When the easel's legs are folded, its box is set down on a table, and a wing nut under it must not touch. The nut reaches 7.2 mm below the underside of the box floor.

Design one foot to serve in all four places. The floor is 4 mm plywood, in two panels that each run from 48.8 to 129 mm from the centreline; the gap between them must stay free for the folding leg. The front pair stands flush in the front corners of the box, so that it does not tip forward. The rear pair is centred 80 mm from the centreline and 480 mm behind the front.

At the point of tipping, the front pair carries everything, 56 N on each foot. Tables may be wet. Four go on each easel, 8,000 a year.

A plain beech block, 40 × 20 × 10 mm, does the job in all four places. The height is what matters: 10 mm against the nut's 7.2 mm leaves 2.8 mm for an uneven table.

The 40 × 20 mm face is glued to the plywood, with no screw to come through a 4 mm floor. Under 56 N it sees 0.07 MPa, so the area is there for the glue and for steadiness. The block has square edges, so the front pair can sit flush with both faces of the corner and put the tipping edge as far forward as the box allows. It is sawn from planed strip and needs no machining beyond that.

The model, in CadQuery:

```python
"""Box foot."""

import cadquery as cq

PAD_L, PAD_W, PAD_H = 40, 20, 10  # the box's feet keep the folded legs' wing nuts off a table

result = cq.Workplane("XY").box(PAD_L, PAD_W, PAD_H, centered=(True, True, False))
```
